Thirty electric heating elements a year are needed for a vacuum oven. The element lies flat under a 305 mm square plate and heats it evenly with about 9.5 kW, from a supply of 42 V limited to 263 A. From its middle, M8 screws clamp it to two electrode heads at (±140, -140). Four ceramic posts with 8 mm spigots pass through it at (±100, ±120). The plate's underside lies 14 mm above the element's own, and a shield leaves 332 mm square around it. Rows of gas jets blow up past it along x ±80. It reaches 950 °C in vacuum, nitrogen or forming gas.

High current at low voltage calls for a thick conductor, and even heat under the whole plate for a long, flat one. It must stand 950 °C without oxygen. Isostatic graphite does, and mills easily from plate.

Seven 4 mm slots from alternate edges turn a 316 mm square into eight legs, each 36 mm wide and 5 mm thick. Along 2.5 m of path, 15 µΩ m over 180 mm² gives 0.21 ohm. The current cuts the corners, which leaves about 0.19 ohm cold. Hot graphite conducts better: 0.137 ohm at 263 A makes 9.5 kW at 36 V.

An even number of legs brings both ends to the same edge, where the electrodes are. Two slots fall on x ±80 and let the jets through. The post holes are 10 mm wide, for growth; they narrow a leg to 26 mm, which runs hotter there.

The model, in build123d:

```python
"""Heater. Serpentine element of isostatic graphite, 15 micro-ohm m: 0.185 ohm cold and 0.137 hot."""

from build123d import *

Z = Vector(0, 0, 1)
CUT = Mode.SUBTRACT
SIDES = (-1, 1)
CLEAR = {3: 3.4, 4: 4.5, 5: 5.5, 6: 6.6, 8: 9, 10: 11, 20: 20.5}
ELECTRODES = ((-140, -140), (140, -140))
POSTS = (200, 240)
HEATER_POST_HOLE = 10
HEATER_T = 5
HEATER_LEGS = 8
HEATER_PITCH = 40
HEATER_SLOT = 4


def seat(point, way, across=None):
    """A place whose z axis points along way."""
    return Plane(origin=point, x_dir=across, z_dir=way).location


def corners(long, wide):
    return [(i * long / 2, j * wide / 2) for j in SIDES for i in SIDES]


def rods(starts, way, d, length, mode=Mode.ADD):
    with Locations(*[seat(start, way) for start in starts]):
        Cylinder(d / 2, length, align=(Align.CENTER, Align.CENTER, Align.MIN), mode=mode)


def holes(starts, way, d, depth):
    rods(starts, way, d, depth, CUT)


def on_level(places, z):
    return [(x, y, z) for x, y in places]


half = (HEATER_LEGS * HEATER_PITCH - HEATER_SLOT) / 2
with BuildPart() as heater:
    with BuildSketch():
        RectangleRounded(2 * half, 2 * half, 4)
        with Locations(*[((k - HEATER_LEGS / 2) * HEATER_PITCH, (-1) ** k * (HEATER_PITCH - HEATER_SLOT)) for k in range(1, HEATER_LEGS)]):
            SlotOverall(2 * half, HEATER_SLOT, rotation=90, mode=CUT)
    extrude(amount=HEATER_T)
    holes(on_level(ELECTRODES, 0), Z, CLEAR[8], HEATER_T)
    holes(on_level(corners(*POSTS), 0), Z, HEATER_POST_HOLE, HEATER_T)

result = heater.part
```
